- Ties the two far legs of a machine frame together at the top and carries what stands or hangs there.
- Datum: the outer face of the left leg.
- Legs below: 80 x 80, centred at 40 and 1,720, each with four M8 threads on a 40 square.
- Canopy posts above: the same size and threads, centred at 275 and 1,485. Each brings 240 N.
- Two lamp booms on top, centred at 355 and 1,405, with M5 fixings on a 40 square. Each weighs 50 N and hangs out 1.4 m to one side.
- Two camera plates below, centred at 410 and 1,350, with M6 fixings on 150 x 40 (across the rail).
- The cameras need a steady mount. One a year.

With fixings on top and below, all on a 40 mm grid, the rail is 80 x 40 slotted profile laid flat. Its two upper and two lower slots line up with every neighbour, and booms and camera plates can be shifted along them.

Legs and posts have screws in their ends whose heads sit in the rail's slots. Sixteen 7 mm holes go straight through, four at each leg and post, so a key reaches each screw from the opposite face.

The posts stand 235 mm inside the legs, and the booms 315 mm. 240 N x 235 mm + 50 N x 315 mm = 72 N m. On the profile's 10.2 cm³, laid flat, posts and booms bend the rail with about 7 MPa. How much the booms twist it is to be checked with the cameras running.

It is sawn to 1,860 mm and runs 100 mm past the right leg. The ends are not tapped.

The model, in CadQuery:

```python
"""Far top rail. It runs along z from the outer face of the left leg; y points up."""

import cadquery as cq

SIDES = (-1, 1)
CELL, CORNER_R, CORE_BORE, ACCESS = 40, 4, 6.8, 7
LIP = 4.5
SLOT_DEPTH = 12.2
SLOT_HALF = ((4.1, 0), (4.1, LIP), (10, LIP), (10, 8), (5.8, SLOT_DEPTH))  # (along the face, depth)
VOID_HALF = ((7.8, 13.3), (12.2, 8.9), (12.2, 2.5))
CORNER_VOID, CORNER_VOID_IN = 5, 5.2
FRAME_W = 1760
LEG_X = FRAME_W / 2 - CELL
OUTER_X = FRAME_W / 2
FAR_RAIL_OVER = 100
POST_X = 605
PAIR = (-CELL / 2, CELL / 2)
TOP_HOLES = [(u, OUTER_X + s * x + v) for s in SIDES for x in (LEG_X, POST_X) for u in PAIR for v in PAIR]
WIDTH, HEIGHT, LENGTH = 2 * CELL, CELL, FRAME_W + FAR_RAIL_OVER

# The void between the two cells, from its upper right quarter
quarter = [(CELL / 2 - v, HEIGHT / 2 - d) for v, d in VOID_HALF]
upper = quarter + [(-x, y) for x, y in quarter[::-1]]
void = upper + [(-x, -y) for x, y in upper]

rail = (
    cq.Workplane("XY")
    .rect(WIDTH, HEIGHT)
    .extrude(LENGTH)
    .edges("|Z")
    .fillet(CORNER_R)
    .copyWorkplane(cq.Workplane("XY"))
    .polyline(void)
    .close()
    .cutThruAll()
    .copyWorkplane(cq.Workplane("XY"))
    .rarray(WIDTH - 2 * CORNER_VOID_IN, HEIGHT - 2 * CORNER_VOID_IN, 2, 2)
    .rect(CORNER_VOID, CORNER_VOID)
    .cutThruAll()
    .copyWorkplane(cq.Workplane("XY"))
    .pushPoints([(x, 0) for x in PAIR])
    .circle(CORE_BORE / 2)
    .cutThruAll()
)

# One slot, open towards +y, then turned to each face
slot = (
    cq.Workplane("XY")
    .polyline([(-v, -d) for v, d in SLOT_HALF] + [(v, -d) for v, d in SLOT_HALF[::-1]])
    .close()
    .extrude(LENGTH)
)
slot_places = [(s * WIDTH / 2, 0, -s * 90) for s in SIDES]
slot_places += [(x, HEIGHT / 2, 0) for x in PAIR] + [(x, -HEIGHT / 2, 180) for x in PAIR]
for x, y, angle in slot_places:
    rail = rail.cut(slot.rotate((0, 0, 0), (0, 0, 1), angle).translate((x, y, 0)))

access_holes = (
    cq.Workplane("XZ", origin=(0, HEIGHT / 2, 0))
    .pushPoints(TOP_HOLES)
    .circle(ACCESS / 2)
    .extrude(HEIGHT)
)

result = rail.cut(access_holes)
```
